Under the steel air jacket of a CO2 incubator we need a heat barrier. The jacket reaches 180 °C when the cabinet sterilises itself. With 150 K across the barrier, at most 150 W may pass down through it.

Datum is the axis of a 76 mm air tube that runs down from the jacket's underside; x points right, y to the rear.

- Jacket: 604 mm wide, flat underside.
- Six hanging pins, 3 mm thick and 31 mm long, at x = ±270 and y = -180, 30 and 240. Each has a welded foot of 12 x 0.5 mm against the jacket, and takes a 38 mm spring clip near its end.
- Front: stud tips reach back to y = -225.
- Rear: the next board's face is at y = 279.
- Sides: cabinet walls at x = ±339. Two upright boards, 36 mm thick, stand on the barrier from x = ±302.5 outward.

We build 1,500 cabinets a year, with one barrier each.

The barrier must bear 180 °C, pass at most 150 W and carry the two side boards. Ceramic fibre board does all three, and a plain slab needs only sawing and coring. Dust of ordinary ceramic fibre can cause cancer when breathed in, so the board is of low-biopersistence (alkaline earth silicate) fibre, and is sawn and cored under dust extraction. This fibre too bears far more than 180 °C, and insulates about as well.

Thickness follows from the heat. At 0.07 W/mK, 25 mm passes 0.604 x 0.502 m² x 0.07 x 150 / 0.025 = 127 W. At 20 mm it would be 159 W, over the limit. At 30 mm only 1 mm of each pin would be left for its clip.

The outline is 676 x 502 mm. That stops 1 mm short of each cabinet wall and puts board under almost the full thickness of the side boards. The front edge stays 2 mm behind the stud tips, and the rear edge meets the next board.

The 77 mm hole leaves 0.5 mm round the air tube. Six holes take the pins' feet, so that the slab can lie flat on the jacket. Holes of 12 mm would leave the 12 mm feet no play, and a pin welded slightly off its place would hold the slab off the jacket. So they are 16 mm, which gives 2 mm all round. The 38 mm clips still bear on 11 mm of board all round each hole.

The model, in FreeCAD:

```python
"""Floor insulation. The origin is the middle of the slab's underside, 28 mm behind the air tube's axis; z points up."""

import FreeCAD as App
import Part
from FreeCAD import Vector

SHEET = 1
FRAME_T = 2
ROOM_W = 560
ROOM_DEEP = 505
ROOM_BACK = FRAME_T + ROOM_DEEP
BREAK_T = 8
BREAK_LAYERS = 2
MOUTH_Y = FRAME_T + BREAK_LAYERS * BREAK_T
AIR_GAP = 20
BOARD_T = 25  # low-biopersistence fibre board; saw and core it under dust extraction
SIDE_BOARD_T = 36
JACKET_W = ROOM_W + 2 * (AIR_GAP + 2 * SHEET)
JACKET_BACK = ROOM_BACK + AIR_GAP + 2 * SHEET
BOARD_Y = MOUTH_Y + 9
PIN_FOOT = 12
PIN_HOLE = PIN_FOOT + 4  # 2 mm of play all round the welded foot
PIN_AT = [(x, y) for x in (-270, 270) for y in (70, 280, 490)]
WELL_D = 76
PAN_Y = 250
BOARD_W, BOARD_L, BOARD_MID = JACKET_W + 2 * SIDE_BOARD_T, JACKET_BACK - BOARD_Y, (JACKET_BACK + BOARD_Y) / 2
FLOOR_HOLES = [((0, PAN_Y - BOARD_MID), WELL_D + 1), *[((x, y - BOARD_MID), PIN_HOLE) for x, y in PIN_AT]]
length = BOARD_W
width = BOARD_L
holes = FLOOR_HOLES
t = BOARD_T

part = Part.makeBox(length, width, t, Vector(-length / 2, -width / 2, 0))
for (x, y), d in holes:
    part = part.cut(Part.makeCylinder(d / 2, t + 2, Vector(x, y, -1)))

result = part
Part.show(result)
```
